Two ASA domes make up the hollow float of a pool cleaner. They need a joint between them that lines them up, keeps them from twisting and stays watertight for years.

From the joint's middle plane, each dome's rim starts 0.7 mm away. The rims are 80 mm outside with a 2.4 mm wall. Each has eight notches right through the wall, 9.1 mm wide and 0.75 mm deep, evenly spaced and facing those of the other dome. The outside should be flush.

At one end of its swing the float comes to rest with this joint against a plastic tube, pressed by about 1.5 N, over and over. It is out in the sun and in chlorinated water. The float must stay light. One per cleaner, 50,000 a year.

What joins the domes is a thin ring, cemented to both. It is ASA like them, so one cement suits and the joint ages evenly. The mould parts through its middle plane.

A band 1.4 mm thick fills the gap between the rims and is 80 mm across, flush with the domes. That band also takes the touch on the tube.

From it a lip runs 2.5 mm into each dome. The lip is 75 mm across at its root, 0.1 mm clear of the dome's wall all round, and tapers by 0.25 mm toward its edge. It centres the domes and gives the cement a second face at right angles to the rim, so a leak has to turn a corner.

Eight keys, 9 mm wide, stand 0.7 mm proud on each side and sit in the notches with 0.05 mm to spare. They stop the domes from twisting while the cement sets.

The lips are at most 1.7 mm thick, which keeps the ring light.

The model, in build123d:

```python
"""Float ring. The joint ring: its lips centre both halves and its keys clock them; they are cemented to it."""

from build123d import *

FLOAT_R = 40
FLOAT_HALF = 25.5
FLOAT_WALL = 2.4
FLOAT_RING_W = 1.4
FLOAT_KEYS, FLOAT_KEY = 8, (9, 2.8)


def outline(plane, *points):
    """A closed sketch through points; a third number rounds that corner."""
    with BuildSketch(plane) as sketch:
        with BuildLine():
            Polyline(*[p[:2] for p in points], close=True)
        make_face()
        for x, y, radius in (p for p in points if len(p) == 3):
            fillet(sketch.vertices().sort_by_distance((x, y, 0))[0], radius)
    return sketch.sketch


def float_keys(play=0):
    """Blocks round the float's seam: the ring's keys, and their notches in the halves."""
    with BuildPart() as keys:
        with PolarLocations(FLOAT_R - 1, FLOAT_KEYS, 180 / FLOAT_KEYS):
            Box(2 * FLOAT_WALL, *[size + 2 * play for size in FLOAT_KEY])
    return keys.part


lip, half = FLOAT_R - FLOAT_WALL - 0.1, FLOAT_RING_W / 2
with BuildPart() as ring:
    revolve(outline(Plane.XZ, (FLOAT_R, -half), (FLOAT_R, half), (lip, half), (lip - 0.25, half + 2.5), (lip - 1.6, half + 2.5), (lip - 1.7, 0), (lip - 1.6, -half - 2.5), (lip - 0.25, -half - 2.5), (lip, -half)), Axis.Z)
    with BuildPart():
        add(float_keys())
        Cylinder(FLOAT_R, FLOAT_HALF, mode=Mode.INTERSECT)
        Cylinder(lip - 0.8, FLOAT_HALF, mode=Mode.SUBTRACT)

result = ring.part
```
